Stacked to 152.6 mm, these sheets form the magnetic core of a twelve-coil servo motor whose ten-pole rotor turns at 3,000 rpm, so the flux alternates at 250 Hz. All sizes are from the common axis: the rotor is 51.8 mm across and needs 0.6 mm of running gap, and the stack sits in a 102 mm aluminium bore, where it must hold 34 N m with the frame at 115 °C, although aluminium then outgrows it by 0.11 mm. Each tooth carries 60 turns of 0.85 mm wire, laid by a needle 2.4 mm wide, and an insulating end cap with a flat-sided peg, 1.5 x 2.9 mm, at radius 48 on the tooth's centreline. 6,000 motors are made a year.

At 250 Hz eddy currents matter, and their loss grows with the square of thickness. I take 0.35 mm M270-35A, stamped in a progressive die from strip coated with bonding varnish.

The sheet is one ring with twelve teeth, so the die alone makes the 53 mm bore round. The slot mouths are 3 mm wide, which lets the needle through with 0.3 mm on each side. The teeth are 7 mm wide and parallel, so their flux density is even along the coil. The yoke carries half a tooth's flux each way. It needs 3.5 mm to match the tooth's density and has about 4.2 mm behind the slot. At the tooth's root it falls short: between the peg's slot and the winding slot's corner each half of the flux has only about 3.05 mm, so the density there is 15% above the tooth's. At 3,000 rpm a phase gives back 180 V from 120 turns in series, which takes 180 / (4.44 x 250 x 120 x 0.966) = 1.4 mWb a tooth. That is about 1.3 T in the tooth and 1.5 T in the pinch, which this steel carries over so short a way.

The outside is 102.15 mm. That fit still grips after the hot frame has taken 0.11 mm away. Slots of 1.6 x 3 mm at radius 48 take the stacking pins first and the caps' pegs afterwards.

The part in CadQuery (millimetres):

```python
"""Lamination."""

import math
import cadquery as cq

SLOTS = 12
SLOT_PITCH = 360 / SLOTS
STATOR_D, STATOR_BORE, STATOR_SHRINK = 102, 53, 0.15
SHEET = 0.35
TOOTH_W, TOOTH_NECK, TOOTH_ROOT = 7, 28.6, 45.3  # neck and root from the axis
SLOT_MOUTH, TIP_BACK, SLOT_CORNER = 3, 27.6, 0.7  # the mouth passes a winding needle of 2.4
PEG_R = 48
PEG_HOLE = (1.6, 3)


def turned(x, y, degrees):
    c, s = math.cos(math.radians(degrees)), math.sin(math.radians(degrees))
    return x * c - y * s, x * s + y * c


def slot_wall():
    """One side of a slot that lies along +X: the back of the tooth tip, the neck and the root."""
    flank = [turned(r, TOOTH_W / 2, -SLOT_PITCH / 2) for r in (TOOTH_NECK, TOOTH_ROOT)]
    return [(TIP_BACK, -SLOT_MOUTH / 2), *flank]


def slot_corners():
    mouth = STATOR_BORE / 2 - 1
    side = [(mouth, -SLOT_MOUTH / 2), *slot_wall()]
    return [*side, (TOOTH_ROOT / math.cos(math.pi / SLOTS), 0), *[(x, -y) for x, y in reversed(side)]]


slot = (
    cq.Workplane("XY")
    .polyline(slot_corners())
    .close()
    .extrude(SHEET)
    .edges("|Z")
    .filter(lambda e: e.Center().x > TIP_BACK + 0.1)
    .fillet(SLOT_CORNER)
)

lamination = (
    cq.Workplane("XY")
    .circle((STATOR_D + STATOR_SHRINK) / 2)
    .circle(STATOR_BORE / 2)
    .polarArray(PEG_R, 0, 360, SLOTS)
    .rect(*PEG_HOLE)  # for the stacking pins, then for the caps' pegs
    .extrude(SHEET)
)
for i in range(SLOTS):
    lamination = lamination.cut(slot.rotate((0, 0, 0), (0, 0, 1), (i + 0.5) * SLOT_PITCH))

result = lamination
```
